- Holds one M4 screw of a light cover over an aircraft hinge arm.
- Sits in a reamed 6.35 mm hole through an aluminium web 4 mm thick. The web's outer face is the datum.
- The cover rests 7 mm above that face.
- The far side of the web must stay flush.
- The screw is driven by hand and the cover comes off for inspection, so the thread must outlast the aluminium.
- Damp, with de-icing fluid.
- 1,600 a year, four to a hinge.

A thread cut in 4 mm of aluminium would wear with every inspection, so the M4 thread goes into a stainless insert. I choose 303 because it machines freely and needs no plating. But bare aluminium corrodes against stainless steel in the damp, and a freshly reamed hole is bare. So the insert is pressed in wet, with corrosion-inhibiting sealant round the shank and under the collar, and none in the thread. What squeezes out on the far side is wiped flush before it sets. The insert is turned, knurled, drilled, tapped and parted off on a lathe, with the knurl rolled before the drilling so that it can't squeeze the thread. The model still lacks both the knurl and the thread.

The knurled shank is 6.4 mm, 0.05 over the hole, and 4 mm long, so it ends flush with the far side. Its 0.4 chamfer starts it straight in the press. A 9.5 mm collar stops it on the web's face. From there the body steps down through 7.9 to 6.35 mm and ends at 7 mm, where the cover rests. The thread runs right through, 11 mm in all.

The collar is on the cover's side, so only the knurl resists a pull on the cover. That is enough for a light cover, but not for a handle.

CAD program (OpenSCAD, mm):

```openscad
/* Cover insert. */

$fn = 96;

BREAK = 0.4;
WEB_T = 4;
INSERT_STEPS = [[9.5, 1.6], [7.9, 4.6], [6.35, 7]]; // [diameter, height over the web]
INSERT_SHANK = 6.4; // pressed in wet with corrosion-inhibiting sealant
INSERT_THREAD = 4;

eps = 0.01;

module shank() {
    translate([0, 0, -WEB_T])
        hull() {
            cylinder(h = BREAK, d1 = INSERT_SHANK - 2 * BREAK, d2 = INSERT_SHANK);
            translate([0, 0, BREAK])
                cylinder(h = WEB_T - BREAK + eps, d = INSERT_SHANK);
        }
}

module tube() {
    shank();
    for (step = INSERT_STEPS)
        cylinder(h = step[1], d = step[0]);
}

difference() {
    tube();
    translate([0, 0, -WEB_T - eps])
        cylinder(h = WEB_T + INSERT_STEPS[2][1] + 2 * eps, d = INSERT_THREAD);
}
```
